- Two of these hold a wire feeder's 5 mm mounting plate at a distance behind a slotted beam. The feed motor sits in the gap.
- Motor: 42.3 mm square and 34 mm long from the plate toward the beam. It must not touch the beam.
- Positions, from the motor's axis: 32 mm to either side, 15 mm below.
- Beam slot: level, with an 8.2 mm mouth in a rebate 11.2 mm wide. Only the face outside the rebate can carry load.
- An M5 × 50 screw runs through plate and standoff into a slot nut, which lies 0.9 to 6.6 mm below the beam's face and bears under the slot's lips at 2.4 mm. The slot is 9 mm deep.
- Load: a feeder of at most 1 kg, its weight at most 45 mm from the beam.
- 400 a year.

The motor needs 34 mm and the screw fixes the rest. At 37 mm long, the standoff leaves 3 mm between motor and beam. The M5 × 50 then reaches 50 − 5 − 37 = 8 mm into the slot. That passes right through the nut and stops 1 mm short of the slot's floor.

A plain sleeve does this, turned from 6061-T6 bar with both ends faced square, since they set the feeder parallel to the beam.

The outside is 16 mm. It bridges the 11.2 mm rebate and bears on 2.4 mm of face above and below. A sleeve of 11 mm or less would sink into the rebate. Toward the motor, 32 − 21.15 − 8 = 2.85 mm stay free.

The feeder's weight makes 10 × 45 = 450 N mm. Shared by two sleeves over an 8 mm radius, that takes 28 N of screw tension each. The bore is 5.5 mm.

The model, in FreeCAD:

```python
"""Feeder standoff."""

import FreeCAD as App
import Part
from FreeCAD import Vector

CLEAR = {3: 3.4, 4: 4.5, 5: 5.5}
STANDOFF_L = 37
STANDOFF_D = 16

outside = STANDOFF_D
inside = CLEAR[5]
length = STANDOFF_L

result = Part.makeCylinder(outside / 2, length).cut(Part.makeCylinder(inside / 2, length))
Part.show(result)
```
